Where a servo's lead leaves the housing, it must be protected from the edge and kept from being pulled or shaken loose.

- Lead: three round cores of 1.2 mm side by side, 3.6 x 1.2 mm in all.
- Housing wall: 1 mm thick in the case, 0.9 mm in the cover that closes it from below. The opening is 5 mm wide and 2.5 mm high, and is formed by two parts that close on each other, so the piece can be laid in from the open side.
- Inside the wall there is a space 9 mm wide in the case, but only 7 mm wide between the screw corners of the cover.
- The housing must pass a close frame opening at a tilt, so keep within 4 mm of the outer face.
- Helicopter vibration, -20 to +60 C, no water.
- 20,000 a year.

A soft piece that the housing can squeeze will grip the lead without any clamp, so I mould it in TPE.

The neck in the wall is 5.2 x 2.7 mm, 0.2 mm more than the opening each way. Closing the two parts presses it onto the lead, whose slot has exactly the lead's size. A flange inside and a collar outside, both 6 x 3.6 mm, stand about half a millimetre over the opening's edges and hold the piece in both directions. The flange is 0.8 mm thick and the collar 1.3.

Beyond the collar a smaller nose, 4.9 x 2.5 mm, runs on for 2.4 mm. It is more flexible than the collar, so the lead bends over a length and not at one edge. Collar and nose together stand out 3.7 mm. The outer edges are rounded. In the mould a slide forms the slot along the lead.

The model, in build123d:

```python
"""Grommet. The lead runs along X; x = 0 is the outer face of the case."""

from build123d import *

BODY_L = 35.5
END_WALL_X = 16.75  # from the middle of the case, which is BODY_L long, to the inner face of the wall that holds the grommet
LEAD_D = 1.2
GROMMET_FLANGE = (6, 3.6, 0.8)  # width, height, length
GROMMET_NECK = (5.2, 2.7)
GROMMET_COLLAR, GROMMET_NOSE = (6, 3.6, 1.3), (4.9, 2.5, 2.4)
FLANGE_R, COLLAR_R, NOSE_R, GROMMET_BLEND = 0.5, 0.6, 0.8, 0.3


def lead_way(length):
    """The slot through the grommet, which fits the flat lead without play."""
    with BuildPart() as part:
        with BuildSketch(Plane.YZ):
            SlotOverall(3 * LEAD_D, LEAD_D)
        extrude(amount=length)
    return part.part


wall, slot = BODY_L / 2 - END_WALL_X, lead_way(10)
with BuildPart() as part:
    with BuildSketch(Plane.YZ.offset(-wall)):
        RectangleRounded(*GROMMET_FLANGE[:2], FLANGE_R)
    extrude(amount=-GROMMET_FLANGE[2])
    with BuildSketch(Plane.YZ):
        Rectangle(*GROMMET_NECK)
    extrude(amount=-wall)
    with BuildSketch(Plane.YZ):
        RectangleRounded(*GROMMET_COLLAR[:2], COLLAR_R)
    extrude(amount=GROMMET_COLLAR[2])
    fillet(part.faces().filter_by(Axis.X).group_by(Axis.X)[-1][0].outer_wire().edges(), FLANGE_R)
    fillet(part.faces().filter_by(Axis.X).group_by(Axis.X)[-2][0].outer_wire().edges(), GROMMET_BLEND)
    with BuildSketch(Plane.YZ.offset(GROMMET_COLLAR[2])):
        RectangleRounded(*GROMMET_NOSE[:2], NOSE_R)
    extrude(amount=GROMMET_NOSE[2])
    fillet(part.edges().group_by(Axis.X)[-1], GROMMET_BLEND)
    with Locations((-5, 0)):
        add(slot, mode=Mode.SUBTRACT)

result = part.part
```
